- Top of a timber grapple for a model excavator: it hangs in the coupler and carries the rotator.
- Datum: the stick's pin on the coupler; x forward, y up, z across.
- Two 5 mm pins, 45 mm long, fixed in the bracket at (6.5, -19) and (45.5, -19).
- Between its sides, 37.6 mm apart by the tools' standard, goes the coupler: 36.6 mm wide, underside at y = -26.7. Its pins and keepers reach out to z = -20.5 above y = -7.
- To hook in, the bracket hangs on the rear pin, turned 35° nose down.
- Rotator: a 32 mm drum, top face at y = -29.5, axis at x = 40, with an 18 mm spigot 1.5 mm high and four M2.5 threads on a 24.4 mm circle at 45°. It is open at the top: its 16 mm bore holds the motor, whose tags stand 0.5 mm above the top face.
- Load: 30 N m of tilting when the jaws are blocked.
- 150 a year; mud.

The space between coupler and drum is only 2.8 mm, and it has to carry 30 N m. So the bracket is one channel milled from 7075-T6, without a weld or a joint at the corner.

The floor is 2.5 mm thick and clears the coupler by 0.3 mm. It bends little, because the drum's edge lies 2.8 mm from the side walls. M2.5 countersunk screws from inside leave 1 mm of metal under their heads.

The walls are 2.7 mm, 43 mm over all. The pins are pressed into 4.98 mm holes. 30 N m over 39 mm gives 770 N, half for each wall: 385 / (5 × 2.7) = 29 MPa.

The walls end at y = -13.5, 6.5 mm under the keepers. Behind x = 16 there is no floor, which leaves the coupler's rear edge free when the bracket hangs nose down. Each wall also has a 3.5 mm hole at (31, -23).

The spigot sits in an 18 mm recess, 1.6 mm deep from below. A hole right through the floor would let mud and water into the drum, onto the motor's tags. The 0.9 mm of floor that stays closes the drum, 1.1 mm above the tags. On its underside goes a 15 mm disc of insulating tape, which keeps within the drum's 16 mm bore: over the spigot there is only 0.1 mm.

The part in CadQuery (millimetres):

```python
"""Head bracket."""

import cadquery as cq

CLEAR = {1.6: 1.8, 2: 2.3, 2.5: 2.8, 3: 3.4, 4: 4.5, 5: 5.5}
SUNK_HEAD = 2.24  # ISO 10642: head diameter in thread diameters
LEAD_IN = 0.3
PIN_D = 5
REAR_PIN = (6.5, -19)
FRONT_PIN = (45.5, -19)
BRACKET_W = 43
BRACKET_WALL = 2.7
BRACKET_FLOOR = (-29.5, -27)
BRACKET_HOLE = (31, -23)
BRACKET_SHAPE = [(16, BRACKET_FLOOR[0]), (59, BRACKET_FLOOR[0]), (59, BRACKET_FLOOR[1]), (50, -13, 8), (26, -17, 40), (1, -12.5, 5), (1, -24.5, 5), (16, -24, 4.2)]
ROTATOR_X = 40
DRUM_SPIGOT = 18
SPIGOT_RECESS = 1.6  # from below; the floor that stays over it closes the drum
DRUM_SCREWS = dict(radius=12.2, startAngle=45, angle=360, count=4)


def sink(body, m):
    """A clearance hole, countersunk for ISO 10642."""
    head = round(SUNK_HEAD * m + 0.1, 1)
    return body.cskHole(CLEAR[m], head, 90)


half = BRACKET_W / 2
bracket = (
    cq.Workplane("XY", origin=(0, 0, -half))
    .polyline([p[:2] for p in BRACKET_SHAPE])
    .close()
    .extrude(BRACKET_W)
)
for x, y, r in [p for p in BRACKET_SHAPE if len(p) == 3]:
    bracket = bracket.edges(cq.selectors.NearestToPointSelector((x, y, 0))).fillet(r)

bracket = bracket.cut(
    cq.Workplane("XY")
    .box(70, -BRACKET_FLOOR[1], BRACKET_W - 2 * BRACKET_WALL, centered=(False, False, True))
    .translate((-5, BRACKET_FLOOR[1], 0))
)

# A through hole for a fit, with a lead-in at its mouth.
pin_hole = PIN_D - 0.02
bracket = (
    bracket.copyWorkplane(cq.Workplane("XY", origin=(0, 0, half)))
    .pushPoints([REAR_PIN, FRONT_PIN])
    .cskHole(pin_hole, pin_hole + 2 * LEAD_IN, 90)
    .pushPoints([BRACKET_HOLE])
    .hole(3.5)
)

bracket = bracket.cut(
    cq.Workplane("XZ", origin=(ROTATOR_X, BRACKET_FLOOR[0], 0))
    .circle(DRUM_SPIGOT / 2)
    .extrude(-SPIGOT_RECESS)
)
bracket = sink(
    bracket.copyWorkplane(cq.Workplane("ZX", origin=(ROTATOR_X, BRACKET_FLOOR[1], 0)))
    .polarArray(**DRUM_SCREWS),
    2.5,
)

result = bracket
```
